- Carries one rotor of a quadcopter and hides its motor leads. Distances count from the craft's centre along the arm.
- Held in 14 mm round seats: at the root by clamps centred at 61 and 86 mm, at the motor by one at 340 mm.
- 2.5 mm dowels enter from above at 73.5 and 347 mm, and keep the motor level.
- Three leads, 2.3 mm each, enter at the inner end and leave upwards through a 7 mm hole in the motor mount at 320 mm.
- Rubber grommets keep the leads off the cut edges: one pressed into the arm's inner end, for a 12.5 mm hole, with a 10 mm bore and a 0.8 mm flange; one through mount and arm at 320 mm, for a 7 mm hole, with a 5.5 mm bore.
- A lead plug ends at 42 mm; the motor mount ends at 358.5 mm.
- Load: 22 N of thrust upwards at 340 mm.
- Outdoors, splashed. 8 a year.

A round tube fits the seats and doubles as the conduit. The choice left is wall and alloy. With 0.8 mm of 7075 the bore is 12.4 mm, which grips the inner grommet; the 10 mm left inside that is ample for three leads.

Bending peaks at the outer root clamp: 22 N x 254 mm = 5.6 N·m. The section modulus is 104 mm³, so the stress is 54 MPa, far below yield. The rotor end rises 2.3 mm at full thrust.

The tube is sawn to 306 mm, from 50 to 356 mm. That leaves 8 mm behind the plug, or 7.2 mm with the grommet's flange on, for the leads to spread.

All three holes pierce only the upper wall: 7 mm for the leads, and 2.55 mm for each dowel. One drill jig makes them, because any twist between the dowel holes would tilt the rotor. Anodising follows.

The part in CadQuery (millimetres):

```python
"""Arm. It lies along x from its inner end at x = 0, which is 50 from the craft's centre; z points up."""

import cadquery as cq

ROTOR_R = 340
ARM_D, ARM_WALL = 14, 0.8
ARM_FROM, ARM_TO = 50, 356
LEAD_HOLE_D, LEAD_HOLE_X = 7, -20  # the motor leads leave the arm here; x counts from the rotor's axis
DOWEL_HOLE = 2.55
MOUNT_DOWEL_X = 7
ROOT_CLAMPS = (61, 86)
ROOT_MID = sum(ROOT_CLAMPS) / 2
DOWEL_RS = (ROOT_MID, ROTOR_R + MOUNT_DOWEL_X)

lead_hole = (
    cq.Workplane("XY")
    .center(ROTOR_R + LEAD_HOLE_X - ARM_FROM, 0)
    .circle(LEAD_HOLE_D / 2)
    .extrude(ARM_D)
)
dowel_holes = (
    cq.Workplane("XY")
    .pushPoints([(r - ARM_FROM, 0) for r in DOWEL_RS])
    .circle(DOWEL_HOLE / 2)
    .extrude(ARM_D)
)

arm = (
    cq.Workplane("YZ")
    .circle(ARM_D / 2)
    .circle(ARM_D / 2 - ARM_WALL)
    .extrude(ARM_TO - ARM_FROM)
    .cut(lead_hole)
    .cut(dowel_holes)
)

result = arm
```
